- Function: a fixed support for the rubber buffer that ends a robot shaft's downward travel, placed over a nut that turns.
- Datum: the top of the nut bearing's flange, on the shaft's axis.
- Flange: Ø72, still, held by six M4 cap screws on a 64 mm circle, which may also hold this part.
- Nut: Ø43.5, turning, and standing 11 mm above the datum.
- Shaft: Ø20, sliding and turning through the middle.
- Buffer: urethane ring Ø34 x Ø22 x 11, bonded on top. In normal travel the shaft's collar comes down to 28 mm above the datum and must just miss it.
- Push on the buffer: up to 820 N from drive and load at standstill.
- Hood: from 18 mm up, only a Ø45 hole is free.
- One per robot, 1,000 robots a year, indoors.

Since the buffer must stand still above a spinning nut, the part becomes an upturned cup. All of it is round, so it is turned from 6061 bar and drilled.

Inside, Ø46 x 12 mm clears the nut by 1.25 mm at the side and 1 mm on top. The cup is 16 mm high, which brings the buffer's top to 27 mm: 1 mm short of the collar in normal travel. The cup itself ends 2 mm below the hood. The shaft passes through a Ø22 hole.

The roof is 4 mm thick. Taking 820 N on a 9 mm arm, spread round a Ø36 circle, it bends at about 25 MPa, which is little for 6061-T6. The wall is Ø55 outside, leaving 1 mm beside the M4 heads. A 2 mm flange goes under those screws, so the cup needs no fasteners of its own. The upper edge is bevelled 3 mm.

The model, in CadQuery:

```python
"""Buffer seat."""

import cadquery as cq

CLEAR = {3: 3.4, 4: 4.5, 5: 5.5, 6: 6.6}
NUT_PCD = 64
CUSHION_BORE = 22
CUP_FLANGE, CUP_BORE, CUP_D = (72, 2), 46, 55  # the upper buffer's seat stands still, over the turning screw nut
CUP_CEILING, CUP_H, CUP_EDGE = 12, 16, 3


(flange, t), r, bore, way = CUP_FLANGE, CUP_D / 2, CUP_BORE / 2, CUSHION_BORE / 2
cup = (
    cq.Workplane("XZ")
    .polyline([
        (bore, 0), (flange / 2, 0), (flange / 2, t), (r, t),
        (r, CUP_H - CUP_EDGE), (r - CUP_EDGE, CUP_H),
        (way, CUP_H), (way, CUP_CEILING), (bore, CUP_CEILING),
    ])
    .close()
    .revolve(360, (0, 0, 0), (0, 1, 0))
)
holes = (
    cq.Workplane("XY")
    .polarArray(NUT_PCD / 2, 30, 360, 6)
    .circle(CLEAR[4] / 2)
    .extrude(t)
)
cup = cup.cut(holes)

result = cup
```
